- Hangs the long fixed bar of a transformer's tap changer from a wooden lug under the tank cover.
- Datum: the mid-height of the two laminate bars, and the upright plane halfway between them.
- Fixed bar: 10 mm thick, 70 high, centred 25 in front. The hanger must keep its place along it.
- Moving bar: 10 thick, 45 high, centred 25 behind. It slides 73.5 mm each way on its own guides and must not rub here. The guides leave it 0.2 of play to the front, 0.6 to the back and, with the play of their screws in the fixed bar, 0.5 up and down.
- Both bars are threaded through lengthwise.
- Lug: two insulating M12 bolts, 168 above the datum and 47.5 to each side.
- Load: allow for the whole changer, 25 kg or 245 N.
- Stands between two 72.5 kV phases, below an earthed cover.
- Oil at 110 °C; dried with the transformer, which shrinks insulation.
- Room: 220 deep; the cover's seat is 257 above the datum.
- 300 a year.

The hanger has to carry a bar in the field between two phases, so it is all insulation: phenolic laminate, milled from 12 mm sheet.

- **Windows.** The fixed bar's is 10.4 × 70.4 mm, 0.2 mm clear on each side, so the bar threads through and still sits closely. The moving bar's is 12 × 47 mm, 1 mm clear on each side, to leave the guiding to the guides. The bar can go 0.6 mm back on its guides while the hanger sits 0.2 mm forward on the fixed bar, so a window with 0.6 mm on each side would be 0.2 mm short behind, and rub. The bar can also sit 0.5 mm low on its guides while the hanger sits 0.2 mm high, as the fixed bar rests on the lower edge of its own window: 0.7 mm against 0.6, so they would rub there too. The 1 mm leaves 1 − 0.6 − 0.2 = 0.2 mm clear behind and 1 − 0.5 − 0.2 = 0.3 mm below at worst.
- **Corners.** A round cutter leaves a radius where the bars have square edges. Lobes 5 mm wide run past the sides of each window and clear them.
- **Place on the bar.** A 5.1 mm hole rises through the 14.8 mm of laminate under the fixed bar. A glued laminate dowel goes through it into the bar, so no metal is added.
- **Load.** The bar rests on 10 × 12 mm less the dowel hole: 245 / (120 − 20) = 2.5 MPa.
- **Bolts.** The 13.5 mm holes are centred 20 mm from the sides, which makes the plate 135 mm wide.

The model, in build123d:

```python
"""Hanger, drawn lying flat: from the datum, x runs to the back and y runs up."""

from build123d import *

MID_Y = 30
SIDES = (-1, 1)
CLEAR = {5: 5.5, 6: 6.6, 8: 9, 12: 13.5}  # clearance holes, ISO 273
BAR_H = 70
BAR_T = 10
MOVING_H = 45
MOVING_Y = 50
HANGER_W, HANGER_T, HANGER_TOP, HANGER_BOTTOM, HANGER_R = 135, 12, 198, -50, 4
HANGER_HOLES, HANGER_HOLE_Z = 95, 168
WINDOW_PLAY, GUIDE_PLAY, RELIEF_D = 0.4, 2, 5  # corners relieved
HANGER_PIN_HOLE = 5.1
HANGER_WINDOWS = [
    (BAR_T / 2 - MID_Y, BAR_T + WINDOW_PLAY, BAR_H + WINDOW_PLAY),
    (MOVING_Y + BAR_T / 2 - MID_Y, BAR_T + GUIDE_PLAY, MOVING_H + GUIDE_PLAY),
]

with BuildPart() as hanger:
    with BuildSketch():
        with Locations((0, (HANGER_TOP + HANGER_BOTTOM) / 2)):
            RectangleRounded(HANGER_W, HANGER_TOP - HANGER_BOTTOM, HANGER_R)
        with Locations(*[(side * HANGER_HOLES / 2, HANGER_HOLE_Z) for side in SIDES]):
            Circle(CLEAR[12] / 2, mode=Mode.SUBTRACT)  # insulating M12 to a wooden lug under the cover
        for x, width, height in HANGER_WINDOWS:
            with Locations((x, 0)):
                Rectangle(width, height, mode=Mode.SUBTRACT)
                with GridLocations(0, height - RELIEF_D, 1, 2):
                    SlotCenterToCenter(width, RELIEF_D, mode=Mode.SUBTRACT)
    extrude(amount=-HANGER_T)
    with BuildSketch(Plane((BAR_T / 2 - MID_Y, 0, -HANGER_T / 2), z_dir=(0, -1, 0))):
        Circle(HANGER_PIN_HOLE / 2)
    extrude(amount=-HANGER_BOTTOM, mode=Mode.SUBTRACT)

result = hanger.part
```
